- Metal core in the root of a moulded nylon propeller blade, for a rotor that turns clockwise seen from above. The blade pivots on it.
- Datum: the pivot's axis at the root's mid-height; x toward the blade's tip, z up.
- Root: round, 28 mm across and 13.2 mm high, between flat washers above and below.
- Blade at x = 24 mm: 9 mm thick, from its leading edge at y = -15, z = 2 to its trailing edge at y = 18, z = -2 mm. At x = 51 mm: 5.6 mm thick, from y = -18, z = 6 to y = 33, z = -8 mm.
- Bearing: a plastic sleeve, 10 mm outside and 12 mm long, pressed in and renewable.
- Pull along x: 3.6 kN at full throttle.
- The nylon flows round it in the mould, where it must keep its angle.
- 8,000 a year.

Nylon round a plain ring would carry the whole pull at its narrowest place. I add a tang that leads the force past the neck, out to x = 37 mm, where the blade is broad.

The ring is 17 mm across and as high as the root, so the washers also bear on metal. Its bore is reamed to 10 mm for the sleeve.

The tang is 2.8 mm thick near the ring. Three 3 mm holes fill with nylon and key the two together. The weakest section is at the outermost hole, where about 22 mm² remain. Even the whole 3.6 kN would make some 165 MPa there, still under the yield of 6061-T6.

The blade's trailing side falls away with its pitch. From x = 17 mm the tang therefore steps down toward +y, so that nylon still covers both faces. This step makes the bush handed.

A blind 1.5 mm hole in the ring's top sets its angle in the mould. I mill it from flat bar, as the steps lie on both faces.

The part in FreeCAD (millimetres):

```python
"""Blade bush CW."""

import math

import FreeCAD as App
import Part
from FreeCAD import Vector

BLADE_BOSS_H = 13.2
BLADE_BUSH_D, BUSH_CLOCK = 17, (6.75, 1.5, 3)  # and the place, diameter and depth of the hole that clocks it in the mould
BLADE_SLEEVE = (10, 12)  # outside and length of the plain bearing in the bush, which bears 38 MPa at full throttle and is renewed
TANG = [(-10, -9, 8.8), (2, -9, 8), (10, -7, 15), (20, -10, 10), (27, -10, 8), (35, -6.5, 2), (37, -1, 4), (35, 4, 3), (25, 9, 10), (-10, 9, 8.8)]  # the bush's tang
TANG_Z, TANG_STEP, TANG_WING = (0.7, 2.4), (17, -0.4), (-5, -3.5, 1)  # past the step its trailing side drops with the blade's pitch: edges of the drop, top of the wing
TANG_KEYS, TANG_KEY_D = (13, 22, 29), 3  # holes that the nylon fills
Z = Vector(0, 0, 1)


def outline(points, z):
    """A polygon at height z; a third number rounds that corner."""
    corners = [Vector(p[0], p[1], z) for p in points]
    bends = []  # start, middle and end of each rounding, or the sharp corner alone
    for i, p in enumerate(points):
        at = corners[i]
        if len(p) < 3:
            bends.append([at])
            continue
        r = p[2]
        a = (corners[i - 1] - at).normalize()
        b = (corners[(i + 1) % len(corners)] - at).normalize()
        half = a.getAngle(b) / 2
        reach = r / math.tan(half)
        middle = at + (a + b).normalize() * (r / math.sin(half) - r)
        bends.append([at + a * reach, middle, at + b * reach])
    edges = []
    for i, bend in enumerate(bends):
        edges.append(Part.LineSegment(bends[i - 1][-1], bend[0]).toShape())
        if len(bend) == 3:
            edges.append(Part.Arc(*bend).toShape())
    return Part.Face(Part.Wire(edges))


def slab(points, low, high):
    return outline(points, low).extrude(Z * (high - low))


def bush_holes():
    h, (x, d, depth) = BLADE_BOSS_H / 2, BUSH_CLOCK
    r = BLADE_SLEEVE[0] / 2
    mouth = r + 0.3
    return [
        Part.makeCylinder(r, BLADE_BOSS_H, Vector(0, 0, -h)),
        Part.makeCone(0, mouth, mouth, Vector(0, 0, h - mouth)),  # chamfers the reamed mouth
        Part.makeCylinder(d / 2, depth, Vector(x, 0, h - depth)),
    ]


def tang_keys():
    floor = TANG_STEP[1]
    return [Part.makeCylinder(TANG_KEY_D / 2, TANG_Z[1] - floor, Vector(x, 0, floor)) for x in TANG_KEYS]


def tang_rebate(edge, side):
    """Outline of a cut that runs out of the tang's tip and of one side."""
    return [(TANG_STEP[0], 20 * side), (TANG_STEP[0], edge, 3.5), (45, edge), (45, 20 * side)]


def bush_blank():
    """The room that a bush takes in its blade."""
    (low, top), floor, (upper, lower, wing) = TANG_Z, TANG_STEP[1], TANG_WING
    blank = slab(TANG, floor, top)
    blank = blank.cut(slab(tang_rebate(upper, -1), wing, top))
    blank = blank.cut(slab(tang_rebate(lower, 1), floor, low))
    boss = Part.makeCylinder(BLADE_BUSH_D / 2, BLADE_BOSS_H, Vector(0, 0, -BLADE_BOSS_H / 2))
    blank = blank.fuse(boss).removeSplitter()
    for key in tang_keys():
        blank = blank.cut(key)
    return blank


def make_blade_bush():
    """Moulded into the blade's root. Its tang leads the pull past the neck into the eye, and cores it out; 1.5 to 6 mm of nylon cover it"""
    bush = bush_blank()
    for hole in bush_holes():
        bush = bush.cut(hole)
    return bush.removeSplitter()


result = make_blade_bush().mirror(Vector(0, 0, 0), Vector(0, 1, 0))
Part.show(result)
```
